A toy telescopic arm has a clear outer tube, 25 mm outside and 22.5 mm in the bore. One cap design must close both of its ends. Distances are from the tube's end and axis.

- A 14 mm rod slides through on the axis. A 16 mm sleeve on it stops against the cap's inside.
- A 21.9 mm guide inside the tube comes within 16.2 mm of the end.
- A 1 mm cord arrives inside the tube, 9 mm off the axis, turns back round the cap and leaves outside, 17 mm off the axis. Each strand pulls up to 92 N.
- Opposite, 17 mm off the axis, a 5 mm sheath ends and pushes toward the tube with up to 100 N. Its 0.8 mm wire runs on along the tube.
- A rib along the tube's bore, 2 mm wide and 1.2 mm high, lies a quarter turn from the cord, on opposite hands at the two ends.
- The tube may be drilled.
- A child fits the cap by hand, and can pull it off once the cord is slack.
- 200,000 a year, for indoor use.

The cap is a bearing, a cord turn and a sheath seat in one, so I mould it in ABS. The rod runs in a 14.4 mm bore. The socket takes 20 mm of tube, which stops on three lugs.

Both cord strands pull the cap onto the tube, so the latch only has to hold it when they are slack. It is a tongue inside the tube with a 0.5 mm barb in a drilled 8 mm hole; the barb's 45° back lets the cap pull off. The tongue ends 15.5 mm into the tube, 0.7 mm short of the guide, and clears the sleeve and the rib. A window in the end wall lets the mould form the barb without a slide.

The cord turns on a round nose of 1.7 mm radius. Its 184 N on about 6 mm² of lug is 31 MPa, which needs a test. One clip is open right through for the cord. The other has a 3 mm web that stops the sheath, with a 1.2 mm slit for the wire.

CAD program (CadQuery, mm):

```python
"""End cap. Closed end on z = 0. One clip is the sheath's seat; the cord turns through the slot by the other."""

from math import cos, radians, sin, sqrt, tan
import cadquery as cq

WALL = 1.8
DRAFT = 1
PLAY = 0.3  # the window's room beyond the barb, and the lead at the tongue's tip
SLIP = 0.2  # a moulding that slips on a tube; the rod's bore has twice this
ROOT_FILLET = 0.5
TUBE_D = 25
TUBE_BORE = 22.5
ROD_D = 14
SHEATH_D = 5
LINE_Y = 17  # wire and cords run this far from the axis, outside the tube
CAP_D, CAP_L, CAP_SOCKET, CAP_END, CAP_DRAFT = 29, 24, 20, 2.2, 0.6
CLIP_REACH, CLIP_H, CLIP_MOUTH, CLIP_BLEND = 20, 8, 4, 3
CLIP_WEB, CLIP_WEB_Y, WIRE_SLIT = 3, 18.5, 1.2  # the sheath ends on a web in one clip, and the bare wire runs on through a slit
CORD_SLOT, TURN_R = 2.4, 1.6
MARK_W, MARK_L = 4, 1.5  # pointer and notch that line the caps up
LATCH_ANGLE, LATCH_W, LATCH_T, LATCH_TIP = 147, 7.6, 2.2, 19.5  # a tongue inside the tube holds each cap on
LATCH_AT, LATCH_HOLE, LATCH_BARB, BARB_W = 17.2, 8, 0.5, 5  # its barb, and the hole in the tube that takes it
TUBE_X = CAP_L - CAP_SOCKET
TURN_Y = TUBE_BORE / 2 + TURN_R


def polar(r, angle, centre=(0, 0)):
    return (centre[0] + r * cos(radians(angle)), centre[1] + r * sin(radians(angle)))


def lean(depth, angle=DRAFT):
    return depth * tan(radians(angle))


WINDOW = (TUBE_BORE / 2 - SLIP - lean(LATCH_AT, CAP_DRAFT), TUBE_BORE / 2 + LATCH_BARB + PLAY)


def revolved(*points):
    """A half section of (radius, height) points, revolved about Z."""
    return cq.Workplane("XZ").polyline(points).close().revolve(360, (0, 0, 0), (0, 1, 0))


def drafted(profile, depth, angle):
    """A closed outline carried down by depth. It narrows on the way if the angle is positive."""
    top = profile.val()
    bottom = top.offset2D(-lean(depth, angle), "intersection")[0].translate(cq.Vector(0, 0, -depth))
    return cq.Workplane(obj=cq.Solid.makeLoft([top, bottom]))


def latch_zone(inner, outer, top):
    """A strip of the cap as wide as the latch, between two radii and drafted toward the mouth."""
    strip = (
        cq.Workplane("XY")
        .center(TUBE_BORE / 2, 0)
        .rect(TUBE_BORE, LATCH_W)
        .extrude(top, taper=CAP_DRAFT)
        .rotate((0, 0, 0), (0, 0, 1), LATCH_ANGLE)
    )
    ring = revolved((inner, 0), (outer, 0), (outer - lean(top, CAP_DRAFT), top), (inner + lean(top, CAP_DRAFT), top))
    return ring.intersect(strip)


def cap_latch():
    """The tongue and its barb. The barb's back is a cone of 45 degrees, so a pull of about 20 N draws the cap off; in use the cords hold both caps on."""
    root, tip, land = WINDOW[0], TUBE_BORE / 2 + LATCH_BARB, LATCH_AT - 0.8
    face, waist = root + lean(land, CAP_DRAFT), LATCH_HOLE / 2 - 0.4
    plane = cq.Plane(
        origin=(*polar(TUBE_BORE / 2, LATCH_ANGLE), LATCH_AT),
        xDir=(0, 0, 1),
        normal=(*polar(1, LATCH_ANGLE), 0),
    )
    cone = cq.Solid.makeCone(waist + 1, waist - 1, 2, cq.Vector(0, 0, -1), cq.Vector(0, 0, 1)).moved(plane.location)
    barb = (
        revolved((face - 1, 0), (tip, 0), (tip, land), (face - PLAY, LATCH_TIP), (face - 1, LATCH_TIP))
        .intersect(cq.Workplane(obj=cone))
        .intersect(cq.Workplane(plane).box(2 * LATCH_HOLE, BARB_W, 2))
    )
    tongue = revolved((root - LATCH_T, 0), (root, 0), (face, land), (face - PLAY - 0.1, LATCH_TIP), (root - LATCH_T + 0.25, LATCH_TIP))
    return barb.union(tongue).intersect(latch_zone(ROD_D / 2, TUBE_D / 2, LATCH_TIP))


socket, bore = (TUBE_D + SLIP) / 2, (ROD_D + 2 * SLIP) / 2

# the blends between the round body and the clips
clip_x = CLIP_H / 2
blend_y = sqrt((CAP_D / 2 + CLIP_BLEND) ** 2 - (clip_x + CLIP_BLEND) ** 2)
ratio = CAP_D / 2 / (CAP_D / 2 + CLIP_BLEND)
round_x, round_y = (clip_x + CLIP_BLEND) * ratio, blend_y * ratio
mouth = (
    cq.Workplane("XY", origin=(0, 0, CAP_L))
    .moveTo(clip_x - 1, -CLIP_REACH)
    .lineTo(clip_x, -CLIP_REACH + 1)
    .lineTo(clip_x, -blend_y)
    .tangentArcPoint((round_x, -round_y), relative=False)
    .threePointArc((CAP_D / 2, 0), (round_x, round_y))
    .tangentArcPoint((clip_x, blend_y), relative=False)
    .lineTo(clip_x, CLIP_REACH - 1)
    .lineTo(clip_x - 1, CLIP_REACH)
    .lineTo(-clip_x + 1, CLIP_REACH)
    .lineTo(-clip_x, CLIP_REACH - 1)
    .lineTo(-clip_x, blend_y)
    .tangentArcPoint((-round_x, round_y), relative=False)
    .threePointArc((-CAP_D / 2, 0), (-round_x, -round_y))
    .tangentArcPoint((-clip_x, -blend_y), relative=False)
    .lineTo(-clip_x, -CLIP_REACH + 1)
    .lineTo(-clip_x + 1, -CLIP_REACH)
    .close()
)
cap = drafted(mouth, CAP_L, CAP_DRAFT)

# the pointer on the mouth, and the notch opposite
pointer = (
    cq.Workplane("YZ")
    .workplane(offset=socket + 0.7)
    .polyline([(-MARK_W / 2, CAP_L - 0.5), (MARK_W / 2, CAP_L - 0.5), (0, CAP_L + MARK_L)])
    .close()
    .extrude(1)
)
notch = (
    cq.Workplane("YZ")
    .polyline([(-MARK_W / 2, CAP_L + 0.5), (0, CAP_L - MARK_L), (MARK_W / 2, CAP_L + 0.5)])
    .close()
    .extrude(-CAP_D)
)
cap = cap.union(pointer).cut(notch)

# bearing bore and socket, with their lead-ins
cap = cap.cut(
    revolved((0, 0), (bore + 0.8, 0), (bore, 0.8), (bore, CAP_END), (socket - ROOT_FILLET, CAP_END), (socket, CAP_END + ROOT_FILLET),
             (socket + lean(CAP_L - CAP_END, CAP_DRAFT), CAP_L - 0.6), (socket + 0.55, CAP_L), (0, CAP_L))
)

# the tube stops on three lugs
lugs = (
    cq.Workplane("XY", origin=(0, 0, CAP_END))
    .polarArray(TUBE_BORE / 2 + 1, 90, 360, 3)
    .rect(2, 2 * CORD_SLOT)
    .extrude(TUBE_X - CAP_END, taper=DRAFT)
)
cap = cap.union(lugs)

# the latch, and the window in the end wall behind its barb
cap = cap.cut(latch_zone(*WINDOW, CAP_END + 0.1)).union(cap_latch())

# the two clips
neck_y = LINE_Y + sqrt((SHEATH_D / 2) ** 2 - (CLIP_MOUTH / 2) ** 2)
open_y = 2 * CLIP_REACH - LINE_Y
for side, length in ((-1, CAP_L - CLIP_WEB), (1, CAP_L)):
    seat = (
        cq.Workplane("XY", origin=(0, 0, length))
        .moveTo(side * CLIP_MOUTH / 2, side * open_y)
        .lineTo(-side * CLIP_MOUTH / 2, side * open_y)
        .lineTo(-side * CLIP_MOUTH / 2, side * neck_y)
        .threePointArc((0, side * (LINE_Y - SHEATH_D / 2)), (side * CLIP_MOUTH / 2, side * neck_y))
        .close()
    )
    cap = cap.cut(drafted(seat, length, -CAP_DRAFT - 0.2))

# the wire's slit in the web
slit_x, lead_x = WIRE_SLIT / 2, (CLIP_MOUTH - 0.2) / 2
slit = (
    cq.Workplane("XY", origin=(0, 0, CAP_L))
    .moveTo(-lead_x, CLIP_WEB_Y - 2 * CLIP_REACH)
    .lineTo(lead_x, CLIP_WEB_Y - 2 * CLIP_REACH)
    .lineTo(lead_x, -CLIP_WEB_Y)
    .lineTo(slit_x, -CLIP_WEB_Y)
    .lineTo(slit_x, -LINE_Y)
    .threePointArc((0, -LINE_Y + slit_x), (-slit_x, -LINE_Y))
    .lineTo(-slit_x, -CLIP_WEB_Y)
    .lineTo(-lead_x, -CLIP_WEB_Y)
    .close()
)
cap = cap.cut(drafted(slit, CLIP_WEB, -CAP_DRAFT))

# the cord's slot, and the round nose of the lug that it turns on
nose = cq.Workplane("YZ").moveTo(TURN_Y, WALL + TURN_R + 0.1).circle(TURN_R + 0.1).extrude(CORD_SLOT, both=True)
slot = (
    cq.Workplane("YZ")
    .moveTo(bore - 1, 0)
    .rect(LINE_Y - bore + 1, WALL + TURN_R, centered=False)
    .extrude(CORD_SLOT / 2, both=True)
    .cut(nose)
)
cap = cap.cut(slot)

result = cap
```
